The front of a small toy rides on a swivelling roller, and this part holds that roller under its upright pin. Heights count from the table. The toy's body offers a flat plastic ceiling at 11 mm; a 2 mm steel pin comes down through it, ends at 6.8 mm, and must be gripped so that it turns with this part.

The roller is 7 mm in diameter and 3.4 mm wide, on a 1.5 x 7 mm steel pin that must also be gripped. It has to swing into line by itself whichever way the toy goes. From the upright pin the room measures 12.5 mm to each side and 9.1 mm to the rear. In front it is open below 7.4 mm and 6.1 mm deep above that. The load is up to 5 N, on dusty tables, and 60,000 are wanted yearly.

Self-alignment needs trail well above the friction's lever. I set the roller 5 mm behind the upright pin. The top rubs only on a 3.6 mm collar, where dry friction acts at a radius of about 1.5 mm. The roller then sweeps 8.5 mm, inside the 9.1 mm available.

It is moulded in acetal, which slides on the ceiling without a washer. The upright pin presses into a blind 1.94 mm bore, 4.2 mm deep, whose floor is its stop; 0.8 mm of material remains below.

The slot is 3.7 mm wide for the 3.4 mm roller, between cheeks of about 1.75 mm. The roller's pin presses into a 1.45 mm cross bore with 1.4 mm of wall round it. The hub stops at 6 mm height, which keeps its corner about 0.3 mm off the roller. The cheeks' lower edge stays 1.4 mm above the table.

The part in build123d (millimetres):

```python
"""Castor fork. The origin lies on the floor under the kingpin; the roller trails toward +y."""

import math
from build123d import *

DRAFT = 0.7
PRESSED_D = 1.94
COLLAR_D = 3.6
CASTOR_TRAIL = 5
ROLLER_D = 7
ROLLER_W = 3.4
ROLLER_PIN_D = 1.5
ROLLER_PIN_L = 7
CASTOR_ROOF = 11
FORK_HUB, FORK_HUB_Z, FORK_EYE_R, FORK_COLLAR_H = 2.1, (6, 9.3), 2.1, 0.3
KINGPIN_TIP = 6.8


def level(z):
    return Plane.XY.offset(z)


def side(x):
    """Sketch plane for y and z; it extrudes toward +x."""
    return Plane.YZ.offset(x)


def pad(plane, us, vs, height, draft=0, radius=0, mode=Mode.ADD):
    """Feature: a rectangle, extruded. Draft narrows it away from the plane."""
    with BuildSketch(plane) as sketch:
        with Locations((sum(us) / 2, sum(vs) / 2)):
            size = abs(us[1] - us[0]), abs(vs[1] - vs[0])
            RectangleRounded(*size, radius) if radius else Rectangle(*size)
    return extrude(sketch.sketch, height, taper=draft, mode=mode)


def rounds(plane, places, d, height, draft=0, mode=Mode.ADD):
    """Feature: bosses or holes of diameter d at the plane. Draft narrows them away from it."""
    axes = [Plane(plane.from_local_coords(place), plane.x_dir, plane.z_dir * math.copysign(1, height)) for place in places]
    far = d / 2 - abs(height) * math.tan(math.radians(draft))
    return add([Solid.make_cone(d / 2, far, abs(height), axis) if draft else Solid.make_cylinder(d / 2, abs(height), axis) for axis in axes], mode=mode)


def lead_in(plane, places, d, way, size=0.3):
    """Feature: a chamfer at the mouth of holes that run along way."""
    rounds(plane, places, d + 2 * size, math.copysign(size + 0.1, way), 45, Mode.SUBTRACT)


def fork_slot(depth, mode):
    """Feature: the room for the roller, under and behind the fork's hub."""
    cheek, end = ROLLER_W / 2 + 0.15, CASTOR_TRAIL + ROLLER_D / 2
    for z, start in zip(FORK_HUB_Z, (-FORK_HUB - 1, FORK_HUB)):
        pad(level(z), (-cheek, cheek), (start, end), -depth, -DRAFT, mode=mode)


half, top, (low, knee) = ROLLER_PIN_L / 2 + 0.1, CASTOR_ROOF - FORK_COLLAR_H, FORK_HUB_Z
eye = Vector(CASTOR_TRAIL, ROLLER_D / 2)
upper, end, lower = (eye + Vector(FORK_EYE_R, 0).rotate(Axis.Z, angle) for angle in (45, -45, -125))
with BuildPart() as fork:
    with BuildSketch(Plane.YZ) as shape:
        with BuildLine():
            Polyline(lower, (-FORK_HUB, low), (-FORK_HUB, top), (FORK_HUB, top), (FORK_HUB, knee), upper)
            ThreePointArc(upper, end, lower)
        make_face()
    extrude(shape.sketch, half, both=True, taper=DRAFT)
    fork_slot(knee, Mode.SUBTRACT)
    rounds(side(-half), [tuple(eye)[:2]], ROLLER_PIN_D - 0.05, 2 * half, mode=Mode.SUBTRACT)
    rounds(level(knee), [(0, 0)], COLLAR_D, CASTOR_ROOF - knee)
    rounds(level(CASTOR_ROOF), [(0, 0)], PRESSED_D, KINGPIN_TIP - CASTOR_ROOF, mode=Mode.SUBTRACT)  # blind: the kingpin's end is the stop
    lead_in(level(CASTOR_ROOF), [(0, 0)], PRESSED_D, -1, 0.2)

result = fork.part
```
